This is the floor of a delivery robot's open bin, and the only piece by which the bin sits on the robot.

Datum: the middle of its underside, y rearward, in mm. Beneath is a neck 290 square with M6 threads at (±125, ±125) and a 200 square opening. The bin's walls stand round the floor's edge. Their outer faces lie at x ±250 and y ±380, with corners cut straight from (±185, ±380) to (±250, ±345) and bent to an outside radius of 4. A cable gland, M12, passes at (100, −335).

The floor carries 300 N of goods. A hand may also lean with 250 N on the rim at y ±333, or with 150 N on the open front flap, whose edge then lies at y −583. People touch the overhang from below. Volume: 50 a year.

The bin overhangs its neck by 235 mm at each end, and that settles the thickness. A hand at y 333 bends the floor at the neck's edge with 250 × 188 = 47 N m. Across 500 mm of 3 mm sheet (750 mm³) that is 63 MPa. A hand on the open flap's edge bends it harder, with 150 × 438 = 66 N m, or 88 MPa. 5052-H32 yields at about 190, but at only about 90 where the walls' welds soften it, so there the sheet alone would have next to nothing to spare. Alone, it would also sag some 7 mm under the hand at y 333. The walls round its edge, once welded on, take most of this bending and are what makes it stiff, so I add no ribs.

It stays a flat laser-cut blank. The outline follows the walls' outer faces, with 4 mm corner radii to match their bends, so the seam can be ground flush.

Four 7.4 mm holes for M6 take up the pull of welding, and a 12.2 mm hole takes the gland. The lower edge is broken by 0.3, since fingers reach it; the upper one disappears in the weld. It is powder coated with the finished bin.

CAD program (CadQuery, mm):

```python
"""Bin floor."""

import cadquery as cq

CLEAR = {3: 3.4, 4: 4.5, 5: 5.5, 6: 6.6}
EDGE_BREAK = 0.3  # cut edges that a hand meets are broken: a sheet's outline
PANEL_PLAY = 0.2
SQUARE = 250  # spacing of the bin's screws
SQUARE_POINTS = [(x * SQUARE / 2, y * SQUARE / 2) for x in (-1, 1) for y in (-1, 1)]
BIN_W = 500
BIN_L = 760
CORNER_X, CORNER_Y = 65, 35
BIN_FLOOR_T, NOSE_T = 3, 2
GLAND_AT = (100, -335)
GLAND_D = 12


def bin_outline():
    """The left half of the bin in plan, from the front to the back."""
    x, y = BIN_W / 2, BIN_L / 2
    return [(x - CORNER_X, -y), (x, CORNER_Y - y), (x, y - CORNER_Y), (x - CORNER_X, y)]


floor = (
    cq.Workplane("XY")
    .polyline(bin_outline() + [(-x, -y) for x, y in bin_outline()])
    .close()
    .extrude(BIN_FLOOR_T)
    .edges("|Z")
    .fillet(2 * NOSE_T)
    .faces("<Z")
    .edges()
    .chamfer(EDGE_BREAK)  # the upper edge lies in the walls' seam
)
floor = (
    floor.faces(">Z")
    .workplane(origin=(0, 0, 0))
    .pushPoints(SQUARE_POINTS)
    .hole(CLEAR[6] + 2 * 0.4)
    .faces(">Z")
    .workplane(origin=(0, 0, 0))
    .pushPoints([GLAND_AT])
    .hole(GLAND_D + PANEL_PLAY)
)

result = floor
```
